A small gripper holds paper cups in a coffee kiosk. Its body joins the robot's flange to the motor and to two sliding racks.

- Datum: gripper axis, z from the flange's face; the racks slide along x.
- Flange to ISO 9409-1-50-4-M6: centring bore 31.5, four M6 on a 50 mm circle at 45°, a 6 mm dowel at y 25. Behind its face it is hollow.
- Gear motor: 10 × 12 mm, 31 long, output face at z 31, two M1.6 screws 9 apart.
- Pinion: 10 across, z 35.5 to 40.5.
- Racks: one on each side of the pinion, from 4 to 11.5 off the axis, z 35.05 to 41.95. Each pushes with up to 17 N.
- A cover lies on z 42, held by M3 screws at x ±7, y ±22.
- A circuit board hangs behind the body on M2 screws at x ±12.5.
- Cup: 0.5 kg, 122 from the flange. 120 a year.

The flange is round and 63 mm is enough for its screws, so the body is a turned piece of 6061, 63 mm across and 42 mm long. A pilot of 31.46 mm, 4 mm long, centres it. The dowel enters a radial slot, which only sets the angle, so pilot and dowel don't fight.

The motor slides from behind into an 18 mm bore; its corners measure 15.6 mm. It bears on a 2.4 mm wall, and its screws come from a 14 mm well that also holds the pinion.

Two ways are milled across the front, 7.6 mm wide and 7 mm deep, so each rack has 0.05 mm of play on both sides. The M6 heads are sunk to z 8, which keeps the screws short. Their counterbores leave 0.9 mm of wall beside the ways. That is thin. The cup's weight twists each rack in its way, which presses on the walls with about 2.5 × 84 / 7 = 30 N, spread along the rack. Black anodising protects the surface.

The part in CadQuery (millimetres):

```python
"""Hand body."""

import math
import cadquery as cq

LEAD_IN = 0.5
FIT = 0.04
TOOL_D = 63
TOOL_PCD = 50
TOOL_PILOT = 31.5
TOOL_DOWEL = 6
TOOL_SLOT, TOOL_SLOT_DEEP = 7, 6  # the pilot centres the hand, and the flange's dowel clocks it in a radial slot
HAND_L = 42
HAND_MOTOR_Z = 31
HAND_WELL_Z = 33.4
HAND_PILOT_L = 4
HAND_BORE = 18
HAND_SEAT = 8
MODULE = 0.5
PINION_TEETH = 18
PINION_R = MODULE * PINION_TEETH / 2
RACK_BACK = 11.5
RACK_T = 7
RACK_PLAY = 0.05
COVER_SCREWS = [(sx * 7, sy * 22) for sx in (-1, 1) for sy in (-1, 1)]
HAND_BOARD_SCREW = 12.5
THREAD = {1.6: (0.35, 1.8, 3.2, 1.3), 2: (0.4, 2.2, 4, 1.6), 2.5: (0.45, 2.9, 5, 2), 3: (0.5, 3.4, 5.5, 2.4), 4: (0.7, 4.5, 7, 3.2),
          5: (0.8, 5.5, 8, 4.7), 6: (1, 6.6, 10, 5.2), 8: (1.25, 9, 13, 6.8), 12: (1.75, 13.5, 18, 10.8)}
PITCH = {m: row[0] for m, row in THREAD.items()}
CLEAR = {m: row[1] for m, row in THREAD.items()}


def polar(r, degrees):
    return r * math.cos(math.radians(degrees)), r * math.sin(math.radians(degrees))


def ring_of(pcd, count, start=0):
    return [polar(pcd / 2, start + k * 360 / count) for k in range(count)]


def level(z):
    return cq.Workplane("XY", origin=(0, 0, z))


def tapped_hole(body, face, points, m, depth):
    """A blind thread down from points on a face, with the core hole below it."""
    body = body.copyWorkplane(face).pushPoints(points).hole(m, depth)
    return body.copyWorkplane(face).pushPoints(points).hole(m - PITCH[m], depth + 2 * PITCH[m])


def make_hand_body():
    pilot_r, tool_r, floor = (TOOL_PILOT - FIT) / 2, TOOL_D / 2, HAND_L - RACK_T
    body = (
        cq.Workplane("XZ")
        .polyline([
            (HAND_BORE / 2, -HAND_PILOT_L),
            (pilot_r - LEAD_IN, -HAND_PILOT_L),
            (pilot_r, LEAD_IN - HAND_PILOT_L),
            (pilot_r, 0),
            (tool_r - LEAD_IN, 0),
            (tool_r, LEAD_IN),
            (tool_r, HAND_L),
            (7, HAND_L),
            (7, HAND_WELL_Z),
            (2.1, HAND_WELL_Z),
            (2.1, HAND_MOTOR_Z),
            (HAND_BORE / 2, HAND_MOTOR_Z),
        ])
        .close()
        .revolve(360, (0, 0, 0), (0, 1, 0))
    )

    near, far = PINION_R - MODULE - RACK_PLAY, RACK_BACK + RACK_PLAY
    ways = (
        level(floor)
        .pushPoints([(0, (near + far) / 2), (0, -(near + far) / 2)])
        .rect(2 * TOOL_D, far - near)
        .extrude(RACK_T)
    )
    body = body.cut(ways)  # the racks' ways

    top = level(HAND_L)
    body = (
        body.copyWorkplane(top)
        .pushPoints(ring_of(TOOL_PCD, 4, 45))
        .cboreHole(CLEAR[6], 10.5, HAND_L - HAND_SEAT, HAND_L)
    )
    body = tapped_hole(body, top, COVER_SCREWS, 3, 8)

    motor_screws = level(HAND_MOTOR_Z).pushPoints(ring_of(9, 2)).circle(CLEAR[1.6] / 2).extrude(3, both=True)
    body = body.cut(motor_screws)  # N20 gear motor

    tool_slot = level(0).center(0, TOOL_PCD / 2).slot2D(TOOL_SLOT, TOOL_DOWEL + FIT, 90).extrude(TOOL_SLOT_DEEP)
    body = body.cut(tool_slot)

    pilot_face = cq.Workplane(cq.Plane(origin=(0, 0, -HAND_PILOT_L), xDir=(1, 0, 0), normal=(0, 0, -1)))
    return tapped_hole(body, pilot_face, [(-HAND_BOARD_SCREW, 0), (HAND_BOARD_SCREW, 0)], 2, 5.5)


result = make_hand_body()
```
